- In a robot arm, a lead screw bends the elbow by way of two links. This part rides on a rail and joins the screw's nut to the links.
- Datum: the centre of the rail carriage's top face, x toward the elbow, z up.
- Carriage: 45.4 long, 27 wide, with four M3 threads at (±10, ±10).
- Screw axis: parallel to x, at z = 30.5.
- Nut: body 10.2 in diameter and 11.5 long, behind a 22 flange with two M3 holes on a 16 circle.
- Links: one on each side, 14 wide with round ends, inner faces 16.4 apart, on a common 6 mm pin at x = 31, z = 4.5.
- Load: 1,020 N along x, either way, when the arm is struck.
- Travel: about 117 mm.
- The four carriage screws must be reachable from above.
- 5 a year.

Force enters high, at the nut, and leaves low, at the pin. The part is therefore an L: a base on the carriage, a post for the nut behind, and a lug for the pin in front. Its whole side outline is milled in one setting from 6061-T6 bar, 27 mm wide like the carriage, and the holes follow in a jig.

The post is 12 mm thick, just longer than the nut's body. The screw's axis lies 23.5 mm above the base, so the root bends with 1,020 × 23.5 = 24 N m, or 37 MPa on 27 × 12 mm. A 4.5 mm radius eases that corner and still ends 0.7 mm short of the rear screw heads.

The base is 7 mm thick. In front it narrows to a 16 mm lug, which leaves 0.2 mm to each link. The pin's bore has 3 mm of metal ahead of it and only 1.5 mm below, because the pin sits so low.

The model, in CadQuery:

```python
"""Slider. x = 0 is the carriage's centre; z = 0 lies 25.5 below its top face."""

import cadquery as cq

SIDES = (-1, 1)  # left, right
CLEAR = {2.5: 2.9, 3: 3.4, 4: 4.5, 5: 5.5, 6: 6.6}  # ISO 273 clearance holes
LEAD_IN = 0.4
PROFILE = 25
HALF = PROFILE / 2
SCREW_H = 56
CARRIAGE = (45.4, 27, 13)
CARRIAGE_HOLES = [(x, y) for x in (-10, 10) for y in (-10, 10)]
SLIDER_Z = HALF + CARRIAGE[2]
SLIDER_BASE, SLIDER_POST, SLIDER_TOP, LUG_W, LUG_X, LINK_PIN = 7, (-30, -18), 76, 16, 23, (31, 30)
PIN_D = 6


def rounded(corners, width):
    """A polygon extruded to a width; a third number rounds that corner."""
    body = cq.Workplane("XZ").polyline([c[:2] for c in corners]).close().extrude(width / 2, both=True)
    for c in corners:
        if len(c) > 2:
            body = body.edges(cq.selectors.NearestToPointSelector((c[0], 0, c[1]))).fillet(c[2])
    return body


def make_slider():
    (back, front), width = SLIDER_POST, CARRIAGE[1]
    (x, h), deck = LINK_PIN, SLIDER_Z + SLIDER_BASE
    part = rounded(
        [
            (back, SLIDER_Z),
            (x + 6, SLIDER_Z, 3),
            (x + 6, h + 6, 5),
            (LUG_X - 2, h + 6, 2),
            (LUG_X - 7, deck, 5),
            (front, deck, 4.5),
            (front, SLIDER_TOP, 3),
            (back, SLIDER_TOP, 3),
        ],
        width,
    )
    for s in SIDES:
        part = part.cut(
            cq.Workplane("XY", origin=(LUG_X + 10, s * (LUG_W / 2 + width) / 2, 0))
            .box(20, width - LUG_W / 2, SCREW_H, centered=(True, True, False))
        )

    # A bore that fits, with a lead-in at its mouth.
    part = part.cut(cq.Workplane("XZ", origin=(x, 0, h)).circle(PIN_D / 2).extrude(LUG_W / 2, both=True))
    part = part.edges(cq.selectors.NearestToPointSelector((x, -LUG_W / 2, h))).chamfer(LEAD_IN)

    part = part.cut(
        cq.Workplane("XY", origin=(0, 0, SLIDER_Z))
        .pushPoints(CARRIAGE_HOLES)
        .circle(CLEAR[3] / 2)
        .extrude(SLIDER_BASE)
    )
    post = cq.Workplane("YZ", origin=(back, 0, SCREW_H))
    part = part.cut(post.circle(10.5 / 2).extrude(front - back))
    part = part.cut(post.pushPoints([(0, s * 8) for s in SIDES]).circle(3 / 2).extrude(front - back))
    return part


result = make_slider()
```
